A levelling rod keeps a robot's hand upright, and this piece anchors the rod's foot to the reach slide. From the axis of the slide's pivot shaft, the rod's stud sits 108 mm back and 72 mm up; it has a 25 mm pilot, 3 mm long, and an M16 screw. The rod pushes and pulls with up to 5 kN, 20 mm off the mounting face. That face lies against a bearing block with two M12 threads, 35 mm to either side of the axis and 55 mm below it. A 60 mm sleeve must slide through both block and post. A cable bracket is screwed on with two M8, 95 and 121 mm back and 55 mm below. 120 per year.

The offset between shaft and stud must match the rod's upper end, or the hand tilts as the arm moves. I therefore bore both seats in one set-up, in a plate laser-cut from S235.

The plate is 20 mm thick. Behind the stud's pilot that leaves 16.5 mm of M16 thread, about one diameter.

At worst the rod turns the post with 5 kN x 0.13 m = 0.65 kN m. The M12 screws sit 65 mm from the axis, so each has to hold 5 kN by friction.

The outline is a band drawn round the holes: 42 mm radius at the sleeve, 24 mm at the stud and 17 mm at the lower screws. The lower edge runs on to the two M8 threads, so the cable bracket needs no piece of its own. The sleeve's bore is chamfered at both faces.

CAD program (FreeCAD, mm):

```python
"""Rod post."""

import math
import FreeCAD as App
import Part
from FreeCAD import Vector


def row(pitch, count, at=(0, 0)):
    """Points evenly spaced along x."""
    return [(at[0] + (k - (count - 1) / 2) * pitch, at[1]) for k in range(count)]


def step(p, length, angle):
    return Vector(p[0] + length * math.cos(math.radians(angle)), p[1] + length * math.sin(math.radians(angle)), 0)


def heading(p, q):
    return math.degrees(math.atan2(q[1] - p[1], q[0] - p[0]))


CLEAR = {3: 3.4, 4: 4.5, 5: 5.5, 6: 6.6, 8: 9, 10: 11, 12: 13.5, 16: 17.5}
MOUTH = 0.5  # chamfer on reamed and bored holes
SMALL_BEARING = {"bore": 25, "od": 52, "width": 15, "land": 33.6}  # 6205
REAR_CRANK = (108, 72)
BLOCK_R = 42
POST_SCREWS, TAB_SCREWS = row(70, 2, (0, -55)), row(26, 2, (REAR_CRANK[0], -55))
EAR_BORE = 60
STUD_PILOT = 3
CRANK_T = 20

# Each face is its height and the direction into the metal
BOTTOM = (0, Vector(0, 0, 1))
TOP = (CRANK_T, Vector(0, 0, -1))


def tangent(a, b):
    """The direction, from their centres, in which a string that runs anticlockwise touches circles a and b (x, y, radius)."""
    return heading(a, b) - math.degrees(math.acos((a[2] - b[2]) / math.dist(a[:2], b[:2])))


def hull(circles):
    """A face like a string round circles (x, y, radius), listed anticlockwise."""
    edges = []
    for a, b, c in zip(circles[-1:] + circles, circles, circles[1:] + circles):
        come, go = tangent(a, b), tangent(b, c)
        edges.append(Part.LineSegment(step(a, a[2], come), step(b, b[2], come)).toShape())
        arc = [step(b, b[2], come + (go - come) % 360 * part) for part in (0, 0.5, 1)]
        edges.append(Part.Arc(*arc).toShape())
    return Part.Face(Part.Wire(edges))


def holes(face, points, d, depth):
    z, inward = face
    return [Part.makeCylinder(d / 2, depth, Vector(x, y, z), inward) for x, y in points]


def mouths(face, points, d):
    """Lead-ins for bored holes."""
    z, inward = face
    return [Part.makeCone(d / 2 + MOUTH, d / 2, MOUTH, Vector(x, y, z), inward) for x, y in points]


def bored(face, points, d, depth):
    """Seats with a lead-in."""
    return holes(face, points, d, depth) + mouths(face, points, d)


CENTRE = [(0, 0)]


def stud_seat(face, points, depth):
    """The pilot and thread for a rod's stud."""
    return holes(face, points, 16, depth) + bored(face, points, SMALL_BEARING["bore"], STUD_PILOT + 0.5)


x, y = REAR_CRANK
outline = hull([(0, 0, BLOCK_R), (*POST_SCREWS[0], 17), (x + 12, TAB_SCREWS[0][1], 17), (x, y, 24)])
plate = outline.extrude(Vector(0, 0, CRANK_T))

cutters = bored(BOTTOM, CENTRE, EAR_BORE, CRANK_T) + mouths(TOP, CENTRE, EAR_BORE)
cutters += holes(TOP, POST_SCREWS, CLEAR[12], CRANK_T)
cutters += holes(TOP, TAB_SCREWS, 8, CRANK_T)
cutters += stud_seat(BOTTOM, [(x, y)], CRANK_T)
for cutter in cutters:
    plate = plate.cut(cutter)

result = plate.removeSplitter()
Part.show(result)
```
